We need a small arm on a servo that makes a robot's head nod, 200 a year.

Measure from the servo horn's face and axis. The horn is 20.5 mm across and has four M2.5 threads on a 14 mm circle. The servo gives 4 N m at the peak and swings about 23 degrees each way. A 3 mm pin, 34 mm from the axis, drives a link that pulls on the head. With the head level, the arm stands 18 degrees off square to the link, so the swing takes it from 5 degrees off on one side to 41 on the other. The link is 5 mm thick, 9 mm wide at its eye, and runs from 3.6 to 8.6 mm in front of the horn's face. The head's frame passes at 9.3 mm. Indoor use, no lubrication.

The link leaves 3.6 mm in front of the horn, so a flat arm 3 mm thick fits with 0.6 mm to spare. It tapers from a 22 mm hub, which covers the horn, to a 9 mm eye.

At 4 N m the force square to the arm is 4 / 0.034 = 118 N. At the end of the swing, 41 degrees off square, the pin carries 118 / cos 41° = 156 N, of which 102 N run along the arm. The link pulls 4.6 mm to one side of the arm, so the 118 N twist it with 0.54 N m and the 102 N bend it flatwise with 0.47 N m. On the 3 × 9 mm end that is about 25 MPa of shear and 39 MPa of tension, 58 MPa combined, easy for 6061-T6. The arm leaves the hub midway between two screws, so the holes stay out of its root.

The pin is a dowel pressed into a 2.99 mm reamed hole. It stays put in the metal, and the link turns on it. I mill the arm from flat bar and anodise it.

The part in build123d (millimetres):

```python
"""Nod crank."""

import math
from build123d import *

METRIC = {2: (0.4, 2.4, 3.8, 1.5), 2.5: (0.45, 2.9, 4.5, 2), 3: (0.5, 3.4, 5.5, 2.5), 4: (0.7, 4.5, 7, 3), 5: (0.8, 5.5, 8.5, 4), 6: (1, 6.6, 10, 5), 8: (1.25, 9, 13, 6)}
NOD_CRANK = 34
NOD_PIN = 3
DOWN = (Align.CENTER, Align.CENTER, Align.MAX)
CUT = Mode.SUBTRACT


def polar(radius, angle):
    return radius * math.cos(math.radians(angle)), radius * math.sin(math.radians(angle))


def bolt_circle(seat, diameter, count, start=0.0):
    return [seat * Pos(*polar(diameter / 2, (k + start) * 360 / count)) for k in range(count)]


def across(axis, at):
    """The sketch plane square to an axis: (y, z) for x, (x, z) for y, (x, y) for z."""
    return {"x": Plane.YZ.offset(at), "y": Plane.XZ.offset(-at), "z": Plane.XY.offset(at)}[axis]


def lever(a, a_diameter, b, b_diameter):
    """Two eyes and the tangents between them."""
    way = math.degrees(math.atan2(b[1] - a[1], b[0] - a[0]))
    spread = math.degrees(math.acos((a_diameter - b_diameter) / 2 / math.dist(a, b)))
    on_a, on_b = ([Vector(*c) + Vector(*polar(d / 2, way + t)) for t in (-spread, back, spread)] for c, d, back in ((a, a_diameter, 180), (b, b_diameter, 0)))
    with BuildSketch(mode=Mode.PRIVATE) as sketch:
        with BuildLine():
            ThreePointArc(*on_a)
            Line(on_a[2], on_b[2])
            ThreePointArc(*on_b)
            Line(on_b[0], on_a[0])
        make_face()
    return sketch.sketch


def slab(sketch, axis, start, end, mode=Mode.ADD):
    """Extrudes a sketch along an axis from start to end."""
    return extrude(across(axis, start) * sketch, amount=end - start, dir=[float(axis == a) for a in "xyz"], mode=mode)


def drilled(seats, diameter, depth):
    with Locations(*seats):
        Cylinder(diameter / 2, depth, align=DOWN, mode=CUT)


def cleared(seats, thread, depth, sunk=0):
    """Clearance holes, counterbored by sunk."""
    drilled(seats, METRIC[thread][1], depth)
    if sunk:
        drilled(seats, METRIC[thread][2] + 1, sunk)


with BuildPart() as crank:
    slab(lever((0, 0), 22, (0, -NOD_CRANK), 9), "z", 0, 3)
    cleared(bolt_circle(Pos(Z=3), 14, 4, 0.5), 2.5, 3)
    drilled([Pos(0, -NOD_CRANK, 3)], NOD_PIN - 0.01, 3)

result = crank.part
```
